Job: the last wheel of a gear train, turning rotation into an 8 mm up-and-down stroke. Distances are forward from the gearbox's joint plane, heights from the crank axis.

- Driver: nylon pinion, 10 teeth, module 0.5, shift +0.35, 12.5 mm above, from 6.3 to 12.0 mm; reduction 4 to 1.
- Case wall: 12.7 to 14.0 mm, with a 12.8 mm hole that carries the crank.
- Yoke: 14.3 to 16.7 mm, with a level slot 3.8 mm wide.
- A 2 mm shaft on our axis turns 16 times faster, ends at 12.2 mm and needs its front bearing here; a gear on it ends at 6.5 mm.
- A level face gear, 17 mm across, reaches 8.5 mm forward, between 2.2 and 4.7 mm below the axis.

The yoke pushes with 20 N, or 38 N when a limb is held; the teeth then see 17 N. Under 20 rpm, greased. 200,000 a year.

An 8 mm stroke means a 4 mm throw. I make wheel, journal and pin in one acetal piece, so no joint carries the torque. The pin is 3.6 mm across: 38 N × 1.4 mm / 4.58 mm³ = 12 MPa at its root.

The journal is 12.6 mm across, wide enough to contain the whole pin, with a 15 mm shoulder behind the case wall.

The wheel has 40 teeth, 5.4 mm wide. Load pushes this pair apart by the bearing play, so the teeth are fuller than a matching −0.35 shift would give. The wheel is hollow to 7.9 mm radius, which makes room for the edge of the face gear and leaves a 1.35 mm rim. In the hollow a slim hub, 3.7 mm across, carries the fast shaft's end and passes 0.3 mm over the face gear's teeth.

The hub's blind bore runs straight, 2.1 mm across, to its floor at 12.65 mm; only the open end has a lead-in. A second one at the floor would widen the bore to 2.5 mm there, 19% more than the core pin can be drawn back through.

CAD program (build123d, mm):

```python
"""Crank. The last wheel, with the journal that runs in the case's front and the pin that works the yoke.

z runs forward from the gearbox's joint plane, y up from the crank axis; the pin is drawn at the top."""

import math
from build123d import *

CUT = Mode.SUBTRACT
THIN = 1.3
MODULE, SHIFT, BACKLASH, SHAFT = 0.5, 0.35, 0.06, 2
PINION = 10
WHEEL = 40
PINION_L = 5.4
RUNNING = 0.1
CRANK_FACE = 6.8
LAY_COLLAR = (-3.9, 1.1)
CRANK_W, CRANK_SHIFT = 5.4, -0.25  # fuller teeth, since the load parts this pair by the play of its bearings
CRANK_HUB = 3.7  # it passes over the level face gear's teeth
GATE_SUNK = 0.4  # a gate's stub lies this far under a face that runs or seats
CASE_FRONT = -14
THROW = 4
CRANK_PIN = 3.6
JOURNAL = 12.6
YOKE_Y = CASE_FRONT - 0.3
YOKE_T = 2.4


def tan(degrees):
    return math.tan(math.radians(degrees))


def across(y):
    """The level plane at height y, drawn on in x and z."""
    return Plane.XZ.offset(-y)


def level(z):
    return Plane.XY.offset(z)


def peg(u, v, root, tip, d, draft=0.6, on=across):
    """A round post or core pin, d across at its tip."""
    way, length = on(tip).origin - on(root).origin, abs(tip - root)
    base = Plane(on(root).from_local_coords((u, v)), z_dir=way)
    if not draft:
        return Solid.make_cylinder(d / 2, length, base)
    return Solid.make_cone(d / 2 + length * tan(draft), d / 2, length, base)


def involute(angle):
    return math.tan(angle) - angle


def tooth_angle(teeth, module, shift, r):
    """Half the angle that a tooth takes up at radius r; pressure angle 20."""
    base = module * teeth / 2 * math.cos(math.radians(20))
    thick = module * (math.pi / 2 + 2 * shift * tan(20) - 2 * BACKLASH)
    return thick / (module * teeth) + involute(math.radians(20)) - involute(math.acos(min(base / r, 1)))


def gear(teeth, module=MODULE, shift=None, phase=None, inset=0.0):
    """An involute gear's face, thinned by inset. A pinion has a tooth on the y axis, a wheel a gap."""
    shift = (SHIFT if teeth == PINION else -SHIFT) if shift is None else shift
    phase = (90 if teeth <= PINION else 90 + 180 / teeth) if phase is None else phase
    pitch = module * teeth / 2
    root, tip = pitch + module * (shift - 1.25) - inset, pitch + module * (shift + (0.8 if teeth <= PINION else 1)) - inset
    start = max(root, pitch * math.cos(math.radians(20)))
    radii = (start, 0.55 * start + 0.45 * tip, tip)

    def spot(k, way, r):
        angle = math.radians(phase + 360 * k / teeth) + way * (tooth_angle(teeth, module, shift, r) - 1.3 * inset / r)
        return Vector(r * math.cos(angle), r * math.sin(angle))

    edges = []
    for k in range(teeth):
        edges += [Edge.make_three_point_arc(*(spot(k, way, r) for r in radii)) for way in (-1, 1)]
        edges.append(Edge.make_line(spot(k, -1, tip), spot(k, 1, tip)))
        gap = [spot(k, 1, root), spot(k + 1, -1, root)]
        if start > root + 0.05:
            gap = [spot(k, 1, start), *gap, spot(k + 1, -1, start)]
        else:
            gap = [spot(k, 1, start), spot(k + 1, -1, start)]
        edges += [Edge.make_line(a, b) for a, b in zip(gap, gap[1:])]
    face = Face(Wire(edges))
    return face if face.normal_at().Z > 0 else -face


def spun(profile):
    """A round body about z from its profile (r, z)."""
    with BuildPart() as shape:
        with BuildSketch(Plane.XZ):
            with BuildLine():
                Polyline(*profile, close=True)
            make_face()
        revolve(axis=Axis.Z)
    return shape.solid()


def bore(d, z0, z1):
    """A shaft's blind hole, with a lead-in at its open end z0; it runs straight to its floor, so that the core pin draws out."""
    return spun([(0, z0), (d / 2 + 0.2, z0), (d / 2, z0 + 0.3), (d / 2, z1), (0, z1)])


def dimple(spot, face, way, d):
    """The hollow that a gate lies in, so that its stub stays under the face."""
    return peg(*spot, face - way * 0.1, face + way * GATE_SUNK, d, 15, level)


CRANK_RIM, CRANK_TIP = CRANK_FACE + CRANK_W, YOKE_T - YOKE_Y - 0.1

rim, thrust, front, tip = CRANK_RIM, -CASE_FRONT - THIN - 0.15, -CASE_FRONT + 0.1, CRANK_TIP
hub, r = LAY_COLLAR[1] + PINION_L + 0.2, JOURNAL / 2
with BuildPart() as crank:
    with BuildSketch(level(CRANK_FACE)):
        add(gear(WHEEL, shift=CRANK_SHIFT))
    extrude(amount=CRANK_W)
    add(spun([(0, rim), (r + 1.2, rim), (r + 1.2, thrust), (r, thrust), (r, front - 0.3), (r - 0.3, front), (0, front)]))
    add(spun([(0, CRANK_FACE), (7.9, CRANK_FACE), (7.8, rim - THIN), (r - 1.4, rim - THIN), (r - 1.5, thrust), (0, thrust)]), mode=CUT)
    add(peg(0, 0, thrust, hub, CRANK_HUB, on=level))
    add([peg(0, THROW, front, tip - 0.3, CRANK_PIN, 0, level), peg(0, THROW, tip - 0.3, tip, CRANK_PIN - 0.6, 45, level)])
    add([bore(SHAFT + RUNNING, hub, thrust + 0.1), dimple((0, THROW), tip, -1, 1.2)], mode=CUT)

result = crank.part
```
